- Carries both rear legs of a child's walking ride and joins the rear lower corners of its steel cage.
- Datum: the middle of its length.
- Two level 25 mm rails end against it at 100 mm either side, and two upright 25 mm posts stand on it at the same places. A tray with 11 kg of batteries rests on it between them.
- Each leg's hip housing is 56 mm wide, with its inner face 142 mm from the datum. It holds two ball bearings with a spacer between their inner rings: 25 mm bore, inner ring 32 mm outside, corner radius 0.6 mm.
- A 4 mm washer and a 19.6 mm high M16 lock nut hold each leg. Legs must slide on by hand.
- Legs swing 23° at 31 cycles a minute.
- Worst load: 150 N m of bending at a housing's inner face, in a tight turn.
- 100 a year, used indoors.

One bar right across keeps both journals in line and passes the legs' bending from side to side. It is turned from bright S355 bar, one journal in each chucking, and is 450 mm long.

The middle is 33 mm thick, so that rails and posts are welded to a section stiffer than the journals. At 142 mm a 31 mm collar bears on the 32 mm inner ring without touching the seal.

The journals are 24.98 mm, a hand fit. The 150 N m gives 98 MPa there. A 0.6 mm root radius eases the corner and still suits the bearing's own. Each journal is 55.5 mm long and ends 0.5 mm inside the housing's width, so the nut clamps the inner rings and not the axle's shoulder. A 1.5 mm lead-in starts the bearings. The 27.5 mm of M16 thread takes washer and nut with about 3 mm to spare.

The model, in CadQuery:

```python
"""Rear axle."""

import cadquery as cq

AXLE_D = 33
LEG_Y = 170
HIP_W = 56
BEARING_6005 = (25, 32, 47, 12)
ROOT_R = 0.6
LEAD_IN = 1.5
HIP_Y = LEG_Y - HIP_W / 2


def rims(piece, d, height):
    return piece.edges("%CIRCLE").filter(
        lambda e: abs(2 * e.radius() - d) < 0.001 and abs(abs(e.Center().z) - height) < 0.001
    )


JOURNAL_D = BEARING_6005[0] - 0.02
COLLAR_D = 31
JOURNAL_SHORT, JOURNAL_THREAD = 0.5, 27.5  # a journal ends inside its bearing; M16 for washer and lock nut
JOURNAL_L = HIP_W - JOURNAL_SHORT

axle = (
    cq.Workplane("XY")
    .cylinder(2 * (HIP_Y + JOURNAL_L + JOURNAL_THREAD), 16 / 2)
    .faces("<Z or >Z")
    .edges()
    .chamfer(1.3)
    .union(cq.Workplane("XY").cylinder(2 * (HIP_Y + JOURNAL_L), JOURNAL_D / 2))
    .union(cq.Workplane("XY").cylinder(2 * HIP_Y, COLLAR_D / 2))
    .union(cq.Workplane("XY").cylinder(2 * HIP_Y - 4, AXLE_D / 2))
)
axle = rims(axle, JOURNAL_D, HIP_Y).fillet(ROOT_R)
axle = rims(axle, JOURNAL_D, HIP_Y + JOURNAL_L).chamfer(LEAD_IN)

result = axle
```
